This part sits on the shaft of a small 6 V motor and drives a 24-tooth crown gear at 3:1, at up to 9,600 rpm and, when stalled, up to 7.2 N mm (6 V x 1.2 A over 1,005 rad/s). Distances are from the motor's front face, along its shaft. The shaft is 2 mm in diameter, with a straight knurl raised to 2.16 mm from 3.7 to 7.7 mm, and ends at 8.5 mm. The motor's bush takes the first 1.6 mm. The crown's teeth are module 0.5 and 1 mm wide, from 7.25 to 8.25 mm; their tips lie 1.8 mm below the shaft's axis and their roots 2.7 mm below. Another gear passes 2.9 mm above the axis, and the crown gear's own small pinion stands in the way at 11.3 mm. For service the motor slides out through a 6.1 mm hole with this part still on it. We use 12,000 a year, in a greased case.

Three to one on 24 teeth means 8 teeth, few enough to be undercut, so I shift the profile by 0.3 of a module. The tip diameter is 5.1 mm, which passes the 6.1 mm hole and leaves 0.35 mm to the gear above and 0.15 mm to the crown's roots.

Moulded acetal runs quietly at this speed and gives enough for a press fit. The bore is 1.98 mm, and the knurl bites 0.09 mm into it. That leaves 0.6 mm of wall between the knurl and the tooth roots, so I add a plain collar, 2.4 mm long, on the motor side: it lengthens the grip and ties the teeth together at one end. A stalled motor puts at most 2.8 N on a tooth's tip, 0.85 mm above its root; over the crown's 1 mm of width that bends the 0.76 mm thick root to 25 MPa, under half of what acetal bears.

The bore is blind, with a 0.8 mm end. Pressing until the shaft meets it sets the position without a gauge. The teeth then run from 5.7 to 9.3 mm and cover the crown's ring with at least 1 mm to spare on each side.

The model, in build123d:

```python
"""Pinion. Pressed on until the motor's shaft meets the end of its blind bore.

z = 0 is the toothed end, 9.3 mm from the motor's front face; z runs toward the motor.
"""

import math
from build123d import *

UP = (Align.CENTER, Align.CENTER, Align.MIN)
DOWN = (Align.CENTER, Align.CENTER, Align.MAX)
SIDES = (-1, 1)
LEAD_IN = 0.3
MODULE, PRESSURE_ANGLE, TOOTH_THINNING = 0.5, 20, 0.05
PINION_TEETH = 8
PINION_SHIFT = 0.3
PINION_TIP = 2.55
PINION_FACE = 3.6
PINION_L = 6
PINION_END = 0.8


def polar(radius, degrees):
    return radius * math.cos(math.radians(degrees)), radius * math.sin(math.radians(degrees))


def funnel(radius, downward=False):
    """The lead-in of a bore that runs up, or down, from z = 0."""
    return Solid.make_cone(radius + LEAD_IN, radius, LEAD_IN, Plane.YX if downward else Plane.XY)


def half_tooth(teeth, shift, radius):
    """Half the angle, in degrees, that an involute tooth fills at that radius."""
    involute = lambda angle: math.tan(angle) - angle
    pressure, pitch_r = math.radians(PRESSURE_ANGLE), MODULE * teeth / 2
    thickness = MODULE * (math.pi / 2 + 2 * shift * math.tan(pressure)) - TOOTH_THINNING
    local = math.acos(min(pitch_r * math.cos(pressure) / radius, 1))
    return math.degrees(thickness / (2 * pitch_r) + involute(pressure) - involute(local))


def gear_outline(teeth, shift=0.0, tip=None, root=None):
    """An involute spur gear with a tooth on +x."""
    pitch_r = MODULE * teeth / 2
    tip, root = tip or pitch_r + MODULE * (1 + shift), root or pitch_r - MODULE * (1.25 - shift)
    foot = max(root, pitch_r * math.cos(math.radians(PRESSURE_ANGLE)))
    flank = [(r, half_tooth(teeth, shift, r)) for r in (foot, (foot + tip) / 2, tip)]
    edges, step = [], 360 / teeth
    for middle in (k * step for k in range(teeth)):
        rise, fall = ([polar(r, middle + way * half) for r, half in flank] for way in SIDES)
        before, after, following = (polar(root, middle + a) for a in (-flank[0][1], flank[0][1], step - flank[0][1]))
        edges += [Edge.make_three_point_arc(*rise), Edge.make_line(rise[-1], fall[-1]), Edge.make_three_point_arc(*fall), Edge.make_line(after, following)]
        if foot > root:
            edges += [Edge.make_line(before, rise[0]), Edge.make_line(fall[0], after)]
    return Face(Wire(edges))


bore = 0.99  # 0.02 tight on the shaft, whose knurl bites 0.09 deep
with BuildPart() as pinion:
    extrude(gear_outline(PINION_TEETH, PINION_SHIFT, PINION_TIP, 1.7), PINION_FACE, dir=(0, 0, 1))
    with Locations((0, 0, PINION_FACE)):
        Cylinder(PINION_TIP, PINION_L - PINION_FACE, align=UP)
    with Locations((0, 0, PINION_L)):
        Cylinder(bore, PINION_L - PINION_END, align=DOWN, mode=Mode.SUBTRACT)
        add(funnel(bore, downward=True), mode=Mode.SUBTRACT)

result = pinion.part
```
